A driven museum rover hangs on two swinging side frames. Each turns on a hollow 25 mm shaft, and this part holds that shaft's bearings in the body. Positions are along the shaft axis from the outboard face of the support plate, outboard positive.

- Support plate: 4 mm thick, with a 44.2 mm hole and four 4.5 mm holes on a 56 mm circle. Screws come from inboard.
- Bearings: two flanged ball bearings 25 x 37 x 7, flange 40 x 1.5.
- Inner rings end at +20.5, against the shaft's shoulder, and at -16.5, against a lever.
- The body's side panel starts at +20 and has a 42 mm hole on the axis.
- A frame upright stands 37 mm from the axis, outboard of the plate.
- Load: 118 N upward, 144 mm outboard of the datum, together with 205 N fore or aft, 35 mm inboard of it; slow swing of ±15°.
- Dry indoor use; 20 a year.

The upward load lies well outboard of both bearings, so their spacing matters most. Putting them at the two ends of a 34 mm body, from -15 to +19, sets their centres 30 mm apart. With both loads, the outer one then carries about 640 N and the inner one 610 N.

I turn it from 6061 bar. One straight bore takes both bearings, and their flanges land on the end faces. No inner shoulder is needed, and both seats are bored in one pass, so they are in line. The bore is a press size, 36.985 mm.

The 44 mm outside leaves a 3.5 mm wall and fits the plate's hole, which centres the housing. A 65 mm flange lies on the plate's outboard face and clears the upright by 4.5 mm. At 6 mm thick it holds four M4 threads, so the screws need no nuts. The outboard end stops 1 mm short of the side panel, and the bearing's flange reaches into the panel's hole.

The part in CadQuery (millimetres):

```python
"""Bearing housing."""

import cadquery as cq

LEAD = 0.4  # lead-in chamfer
F6805_D = 37
F6805_SEAT = F6805_D - 0.015  # N7, pressed
HOUSING_D, HOUSING_FLANGE, HOUSING_T, HOUSING_SPAN = 44, 65, 6, (-15, 19)


def step(d, z0, z1, start=0, end=0):
    """One diameter of a turned piece, with chamfers at its ends (negative in a bore)."""
    r = d / 2
    return ([(r - start, z0), (r, z0 + abs(start))] if start else [(r, z0)]) + (
        [(r, z1 - abs(end)), (r - end, z1)] if end else [(r, z1)]
    )


HOUSING_OUTSIDE = (
    step(HOUSING_D, HOUSING_SPAN[0], 0, LEAD)
    + step(HOUSING_FLANGE, 0, HOUSING_T, 0, LEAD)
    + step(HOUSING_D, HOUSING_T, HOUSING_SPAN[1], 0, LEAD)
)
HOUSING_INSIDE = step(F6805_SEAT, *HOUSING_SPAN, -0.3, -0.3)
HOUSING_HOLES = cq.Workplane("XY").polarArray(28, 45, 360, 4).circle(4 / 2).extrude(HOUSING_T)

result = (
    cq.Workplane("XZ")
    .polyline(HOUSING_OUTSIDE + HOUSING_INSIDE[::-1])
    .close()
    .revolve(360, (0, 0, 0), (0, 1, 0))
    .cut(HOUSING_HOLES)
)
```
